Design the outboard half of a 60 mm mecanum wheel's body, taking the axle and the wheel's mid-plane as datum. Nine rollers, 27 mm long and 11.2 mm thick at the middle, 7.8 mm at the ends, sit 40° apart with their middles on that plane, 24.4 mm from the axle; seen from outboard, their axes lean 45° anticlockwise as they come outward. Each turns on a 2 mm pin, pushed in from inboard, whose outer end lies 16 mm from the roller's middle. The inboard half meets this one on the mid-plane and has three 2.5 mm screw holes, each in line with a roller's middle, and, midway between them, three 3.2 mm holes, all at 10 mm radius. A 29 mm trim disc, 7.6 mm high, seats 6 mm outboard under an axial M2.5 screw. One roller may carry 6 N on hard floors; the yearly need is 6,000.

Each pin needs a firm seat that never touches the floor. Nine horns of 3.5 mm radius grow out of a round plate, and their tips stay within 29.2 mm of the axle, inside the 30 mm rolling radius. Their faces stand square to the pins, 13.8 mm from the roller's middle, which leaves 0.3 mm of play at this end. The plate is cut back to clear each tread by 0.6 mm.

PA6 is tough enough for knocks. The pin enters 2.2 mm, so even 6 N on one end presses with only 1.4 MPa.

The pin holes slant at 45° to the mould's draw. Nine side actions would cost far more than a drilling jig, so I mould the part without holes and drill them blind, 2.1 mm wide, which also stops the pin.

Three pegs centre the other half, and three bosses with 1.7 mm pilots take thread-forming screws. A central boss ends 6 mm outboard and seats the trim. The plate is hollow underneath to keep its walls even.

The model, in build123d:

```python
"""Outer carrier left."""

from functools import cache
from math import radians, sin
from build123d import *

WHEEL_D = 60
DRAFT, PIN_DRAFT = 0.7, 0.55  # of moulded walls and of cored holes
M25_CLEAR = 2.9
PLAY = 0.2  # between moulded faces
PILOT = 1.7  # for 2.2 thread-forming screws
TAPPING_CLEAR = 2.5
ROLLERS, ROLLER_SLANT = 9, 45
ROLLER_D, ROLLER_END_D, ROLLER_L, ROLLER_PLAY = 11.2, 7.8, 27, 0.3
ROLLER_R = (WHEEL_D - ROLLER_D) / 2
PIN_HOLE = 2.1
PIN_OUT = 16
ROLLER_GAP = 0.6  # between tread and carrier
LUG_FACE = ROLLER_L / 2 + ROLLER_PLAY
LUG_R, LUG_ALONG, LUG_SUNK = 3.5, 14.8, 1
LUG_Z = LUG_ALONG * sin(radians(ROLLER_SLANT))
ROOT_R, ROOT_AT, ROOT_ANGLE = 4.6, 19, 41
CARRIER_H, RIM_R, CROWN_R, BEVEL_R, BEVEL_Z = 15.5, 22.6, 20, 18.8, 13.3
BORE_R, DRUM_R, WEB_T = 14.6, 16.3, 2
HUB_SCREWS, HUB_SCREW_R, HUB_PEG_D = 3, 10, 3
CENTRE_Z = 6
COUPLER_AF = 7
COUPLER_HEX = 8
HEX_DRAFT = 0.6


def outline(corners):
    """A face through corners (x, y) or (x, y, radius)."""
    if sum(a[0] * b[1] - a[1] * b[0] for a, b in zip(corners, corners[1:] + corners[:1])) < 0:
        corners = corners[::-1]
    with BuildSketch() as sketch:
        with BuildLine():
            FilletPolyline([c[:2] for c in corners], radius=[c[2] if len(c) > 2 else 0 for c in corners], close=True)
        make_face()
    return sketch.sketch.face()


def disc(diameter, at=(0, 0)):
    return Face(Wire.make_circle(diameter / 2)).moved(Pos(*at))


def drafted(face, z0, z1, angle=DRAFT, plane=Plane.XY):
    """A prism that has the face's size at z0 and narrows toward z1; with a negative angle it widens."""
    with BuildPart() as prism:
        extrude(face, z1 - z0, dir=(0, 0, 1))
        if angle:
            draft(prism.faces().filter_by(Plane.XY, reverse=True), Plane.XY, angle if z1 > z0 else -angle)
    return plane.offset(z0) * prism.part


def cored(face, z0, z1):
    """The room of a core pin that has the face's size at its tip, z0, and draws out toward z1."""
    return drafted(face, z0, z1, -PIN_DRAFT)


def roller_place(index, hand):
    """A roller's middle, with z along its pin; hand 1 is a left-hand wheel."""
    return Rot(0, 0, 360 / ROLLERS * index) * Pos(ROLLER_R, 0, 0) * Rot(-hand * ROLLER_SLANT, 0, 0)


def barrel(inset, length):
    with BuildSketch(Plane.XZ) as profile:
        with BuildLine():
            end = ROLLER_END_D / 2 - inset
            ThreePointArc((end, -length / 2), (ROLLER_D / 2 - inset, 0), (end, length / 2))
            Polyline((end, length / 2), (0, length / 2), (0, -length / 2), (end, -length / 2))
        make_face()
    return profile.sketch


def lug():
    """The horn that carries one end of a roller pin, and runs out into the side plate."""
    tip = Vector(ROLLER_R - LUG_SUNK, LUG_Z, LUG_Z)
    root = Vector(ROOT_AT, 0, LUG_Z).rotate(Axis.Z, ROOT_ANGLE)
    length = (root - tip).length
    lean = (ROOT_R - LUG_R) / length
    rise = (1 - lean ** 2) ** 0.5
    plane = Plane(tip, x_dir=root - tip, z_dir=(0, 0, 1))
    with BuildPart() as horn:
        with BuildSketch(plane):
            with BuildLine():
                nose, heel = (-LUG_R * lean, LUG_R * rise), (length - ROOT_R * lean, ROOT_R * rise)
                RadiusArc((-LUG_R, 0), nose, LUG_R)
                Line(nose, heel)
                RadiusArc(heel, (length + ROOT_R, 0), ROOT_R)
                Line((length + ROOT_R, 0), (-LUG_R, 0))
            make_face()
        revolve(axis=Axis(tip, root - tip))
    return horn.part


@cache
def roller_seat():
    """Room for a roller's end: it leaves the lug's face square to the pin."""
    with BuildPart() as seat:
        add(drafted(outline([(19.6, 9.3), (22, 4.6), (30, 4.6), (30, 16), (19.6, 16)]), 4, CARRIER_H + 1, 3))
        split(bisect_by=Plane(roller_place(0, 1)).offset(LUG_FACE), keep=Keep.BOTTOM)
    return seat.part


@cache
def roller_room():
    """What a roller needs to turn freely under the next lug."""
    with BuildPart() as room:
        revolve(barrel(-ROLLER_GAP, 2 * LUG_FACE), Axis.Z)
    return roller_place(0, 1) * room.part


@cache
def plate_hollow():
    """The room under the side plate, round the drum."""
    with BuildPart() as hollow:
        revolve(Plane.XZ * outline([(DRUM_R, -3), (25, -3), (25, 6.4), (21.2, LUG_Z - 0.6), (19.6, 12.9, 1.5), (DRUM_R + 0.25, 12.9, 1.2)]), Axis.Z)
    return hollow.part


@cache
def side_plate():
    with BuildPart() as plate:
        with BuildSketch(Plane.XZ):
            with BuildLine():
                Polyline((CROWN_R, CARRIER_H), (0, CARRIER_H), (0, 0), (DRUM_R + 1, 0), (DRUM_R + 1, LUG_Z), (RIM_R, LUG_Z))
                RadiusArc((RIM_R, LUG_Z), (CROWN_R, CARRIER_H), -8)
            make_face()
        revolve(axis=Axis.Z)
        with PolarLocations(0, ROLLERS):
            add(lug())
        add(plate_hollow(), mode=Mode.SUBTRACT)
        with PolarLocations(0, ROLLERS):
            add(roller_seat(), mode=Mode.SUBTRACT)
            add(roller_room(), mode=Mode.SUBTRACT)
        revolve(Plane.XZ * outline([(0, WEB_T), (BORE_R, WEB_T, 0.8), (BORE_R + 0.2, BEVEL_Z), (BEVEL_R, CARRIER_H),
                                    (BEVEL_R, CARRIER_H + 1), (0, CARRIER_H + 1)]), Axis.Z, mode=Mode.SUBTRACT)
    return plate.part


def hexagon(across_flats):
    with BuildSketch() as section:
        RegularPolygon(across_flats / 2, 6, major_radius=False)
    return section.sketch.face()


@cache
def carrier_blank(inner):
    """A left-hand carrier as moulded, before its pin holes are drilled."""
    with BuildPart() as blank:
        add(side_plate())
        if inner:
            add(drafted(disc(COUPLER_AF + 4.5), WEB_T, WEB_T + COUPLER_HEX - 0.3))
            add(drafted(hexagon(COUPLER_AF), WEB_T, CARRIER_H, -HEX_DRAFT), mode=Mode.SUBTRACT)
            Cylinder(M25_CLEAR / 2, 3 * WEB_T, mode=Mode.SUBTRACT)
            with PolarLocations(HUB_SCREW_R, HUB_SCREWS):
                Cylinder(TAPPING_CLEAR / 2, 3 * WEB_T, mode=Mode.SUBTRACT)
            with PolarLocations(HUB_SCREW_R, HUB_SCREWS, 180 / HUB_SCREWS):
                Cylinder((HUB_PEG_D + PLAY) / 2, 3 * WEB_T, mode=Mode.SUBTRACT)
        else:
            add(drafted(disc(6.4), WEB_T, CENTRE_Z))
            add(cored(disc(M25_CLEAR), 0, CENTRE_Z), mode=Mode.SUBTRACT)
            with PolarLocations(HUB_SCREW_R, HUB_SCREWS):
                add(drafted(disc(4.8), WEB_T, CENTRE_Z))
                add(cored(disc(PILOT), 0, CENTRE_Z), mode=Mode.SUBTRACT)
            with PolarLocations(HUB_SCREW_R, HUB_SCREWS, 180 / HUB_SCREWS):
                add(drafted(disc(HUB_PEG_D), 0, 0.2 - WEB_T, 3))
    return blank.part


def pin_hole_depth(inner):
    """The pin goes in through the inner lug, and ends blind in the outer one."""
    return 2 * LUG_R if inner else PIN_OUT + 0.1 - LUG_FACE


@cache
def make_carrier(inner, hand):
    with BuildPart() as carrier:
        if hand < 0:
            mirror(make_carrier(inner, 1), Plane.XZ)
        else:
            add(carrier_blank(inner))
            end, r = LUG_FACE + pin_hole_depth(inner), PIN_HOLE / 2
            hole = Solid.revolve(Plane.XZ * outline([(0, LUG_FACE - 1), (r, LUG_FACE - 1), (r, end), (0, end + 0.6 * r)]), 360, Axis.Z)
            add([roller_place(i, 1) * hole for i in range(ROLLERS)], mode=Mode.SUBTRACT)
    return carrier.part


result = make_carrier(False, 1)
```
